- One of a pair that holds a rodent's head by the ear canals during brain surgery.
- Datum: the head's middle; x outward along the bar.
- Clamp: bore 6.03 mm, from x 69 to 99, with a thumb screw on the bar's side.
- In use the tip stands about 5 mm from the middle. It must also reach past the middle for a small head set off centre, and the bar must pull right out.
- The tip enters the ear canal of a mouse or a rat and must not pierce it.
- Load: 5 N across the tip at worst; it may give 0.1 mm.
- Saline, alcohol and disinfectant.
- 60 a year.

Between clamp and tip the bar stands free for 64 mm. At 6 mm diameter in steel, 5 N bends it by F L³ / 3 E I = 0.04 mm, inside the 0.1 mm allowed. A 4 mm bar would give 0.18 mm.

The tip is a short cone, 6 mm long, that narrows from 6 mm to a blunt end of 1 mm. One cone is meant for both species: it goes in until it fills the canal. Its full angle is 45°, so in a canal 3 mm wide it stops after 2.4 mm. A slim cone, 14 mm long, has only 20°: in the same canal its end goes 5.6 mm deep, where it can break the eardrum. A plain flat end has a sharp rim, so the rim is rounded to a radius of 0.5 mm.

The bar is 128 mm long. With its tip at x 5 it stands 34 mm out of the clamp, enough for two fingers and for moving it past the middle. It has no head or shoulder, so it slides out either way. The rear edge has a 0.5 mm chamfer.

304 stainless withstands the disinfectants. Ground bar already fits the bore, so only the two ends are turned.

The part in build123d (millimetres):

```python
"""Ear bar. The origin is the middle of its tip, and z runs along the bar to its rear: in use, z 0 stands at the brief's x 5."""

from build123d import *

LEAD_IN = 0.5
EAR_BAR_D = 6
EAR_BAR_L = 128
EAR_BAR_CONE = 6  # opens the tip to 45 degrees, so that it stops short of the eardrum
EAR_BAR_RIM_R = 0.5


def outline(*corners, r=0):
    """A polygon; a corner's third number, or else r, is its radius."""
    points = [tuple(c[:2]) for c in corners]
    if sum(a[0] * b[1] - a[1] * b[0] for a, b in zip(points, points[1:] + points[:1])) < 0:
        points.reverse()
    with BuildSketch() as sketch:
        Polygon(*points, align=None)
        for c in corners:
            if radius := (c[2] if len(c) > 2 else r):
                fillet(sketch.vertices().sort_by_distance((c[0], c[1], 0))[0], radius)
    return sketch.sketch


def turned(*profile):
    """Revolves a half section (radius, z) about z."""
    revolve(Plane.XZ * outline(*profile), axis=Axis.Z)


r = EAR_BAR_D / 2
with BuildPart() as bar:
    turned((0, 0), (0.5, 0, EAR_BAR_RIM_R), (r, EAR_BAR_CONE), (r, EAR_BAR_L - LEAD_IN), (r - LEAD_IN, EAR_BAR_L), (0, EAR_BAR_L))

result = bar.part
```
